Design the line that carries each dose from the outlet valve of a bottle-top dispenser to its nozzle.

Positions are from the pump's axis and the outlet's height.
- Valve end: starts 28 mm out, on an 8 mm spigot pointing outwards, with a 4.02 mm stem and 4.4 mm barb. A nut closes round it to 5.9 mm.
- Nozzle end: 150.5 mm out and 26 mm down, open downwards. The nozzle's barb, of the same size, goes 6 mm up into it.
- An arm takes the nozzle's forces and carries the line: channel at least 7 mm wide out to 134 mm, nose bored 6.2 mm from 16 mm down.
- A tether's eye, 5.5 mm inside, grips it 42 mm out.

The line sees 2 bar, with water, ethanol, bleach or hydrochloric acid, up to concentrated, at 15 to 40 °C, and steam at 121 °C. We build 20,000 a year.

One piece of tube from barb to barb has no joint between valve and nozzle that could leak or trap reagent. FEP bears the reagents and the steam, and is supple enough to stretch over a 4.4 mm barb.

The section is 6 x 4 mm. The bore fits closely on the 4.02 mm stems and stretches by a tenth at the crests. The outside gives the nut 0.1 mm to squeeze and passes the arm's 6.2 mm nose. At 2 bar the 1 mm wall carries about 0.4 MPa (0.2 MPa x 2 mm / 1 mm).

The tube is cut from extruded stock and bent hot, so that it keeps its shape and does not push the nozzle aside. The bend's radius is 16 mm on the centreline, or 2.7 diameters, wide enough not to flatten the tube. It also leaves 10 mm straight at the lower end, where the nozzle's barb needs 6 mm.

The model, in OpenSCAD:

```openscad
// Discharge tube.

$fn = 96;

BLOCK_THREAD = [32, 1.5];
PORT_DEPTH = 9.5;
HEX_TO = 14.5;
NUT_THREAD_L = 7;
TUBE_D = 6;
TUBE_BORE = 4;
REACH = 150.5;
BEND_R = 16;
TUBE_DROP = 26;
PORT_X = BLOCK_THREAD[0] / 2 - PORT_DEPTH;
TUBE_X = PORT_X + HEX_TO + NUT_THREAD_L;
eps = 0.01;

// Round bar along the tube's path, longer by extra at both ends
module bar(d, extra = 0) {
    // run out from the nut
    translate([-REACH + BEND_R - eps, 0, 0])
        rotate([0, 90, 0])
            cylinder(d = d, h = REACH - BEND_R - TUBE_X + eps + extra);

    // bend
    translate([-REACH + BEND_R, 0, -BEND_R])
        rotate([90, 0, 0])
            rotate([0, 0, 90])
                rotate_extrude(angle = 90)
                    translate([BEND_R, 0])
                        circle(d = d);

    // drop
    translate([-REACH, 0, -TUBE_DROP - extra])
        cylinder(d = d, h = TUBE_DROP - BEND_R + eps + extra);
}

module tube() {
    difference() {
        bar(TUBE_D);
        bar(TUBE_BORE, extra = 1);
    }
}

tube();
```
